- Joins the removable door of a sheet-metal control cabinet to the cabinet's side wall, one on each side.
- Datum: x from the truck's carriage face, y from its centre, z from the floor.
- Wall and door return are both 2 mm steel with inner faces at y 378. The wall ends at x 863 and the door begins at x 864. The door's return is flat as far as x 904.
- The piece stays on the door when that is taken off.
- M5 screws come through the wall from outside at x 852, z 1622 and 1967.
- Clear height inside: z 1603 to 1991.
- The door weighs about 6 kg with its controls and takes knocks.
- Dust should not blow through the 1 mm seam.
- 400 a year.

Two millimetres of sheet is too thin for a lasting M5 thread, so this strip provides one. It is 5 mm S235, laser-cut and tapped, which gives about six turns of thread and avoids loose nuts inside the cabinet.

The strip is 44 mm wide and centred on the seam. One half is welded to the door's return; the other reaches 22 mm behind the cabinet wall. That tongue guides the door into place and holds it while the screws go in. The threads lie 11 mm from both the tongue's edge and the wall's end.

At 376 mm it covers nearly the whole height, so it also backs the seam against dust. Six millimetres stay free at floor and roof. The corners are rounded to 4 mm, so they don't catch cables when the door comes off. It is powder-coated with the door.

The part in build123d (millimetres):

```python
"""Door strip."""

from build123d import *

CABINET_W = 380
CABINET_Z0 = 1601
CABINET_Z1 = 1993
SHEET = 2
DOOR_X = 863
DOOR_SCREWS, DOOR_STRIP_T = [(852, 1622), (852, 1967)], 5
WAYS = {"+x": (1, 0, 0), "-x": (-1, 0, 0), "+y": (0, 1, 0), "-y": (0, -1, 0), "+z": (0, 0, 1), "-z": (0, 0, -1)}
CUT = Mode.SUBTRACT


def side(y):
    """Sketch plane (x, z); extrudes toward -y."""
    return Plane.XZ.offset(-y)


def profile(plane, points):
    """A closed outline; a third number rounds that corner."""
    with BuildSketch(plane) as sketch:
        Polygon(*[p[:2] for p in points], align=None)
        for p in points:
            if len(p) > 2 and p[2]:
                fillet(sketch.vertices().sort_by_distance((p[0], p[1], 0))[0], p[2])
    return sketch.sketch


def box(u0, u1, v0, v1, r=0):
    return [(u0, v0, r), (u1, v0, r), (u1, v1, r), (u0, v1, r)]


def spots(way, level, points):
    """Places on the face at that level, each with its z pointing out of the face."""
    k = "xyz".index(way[1])
    x_dir = (0, 1, 0) if k == 0 else (1, 0, 0)
    return [Location(Plane((*p[:k], level, *p[k:2]), x_dir, WAYS[way])) for p in points]


def drill(places, d, depth):
    with Locations(*places):
        Cylinder(d / 2, depth, align=(Align.CENTER, Align.CENTER, Align.MAX), mode=CUT)


with BuildPart() as part:
    extrude(profile(side(CABINET_W - SHEET), box(DOOR_X - 22, DOOR_X + 22, CABINET_Z0 + 8, CABINET_Z1 - 8, 4)), DOOR_STRIP_T)
    drill(spots("+y", CABINET_W - SHEET, DOOR_SCREWS), 5, DOOR_STRIP_T)

result = part.part
```
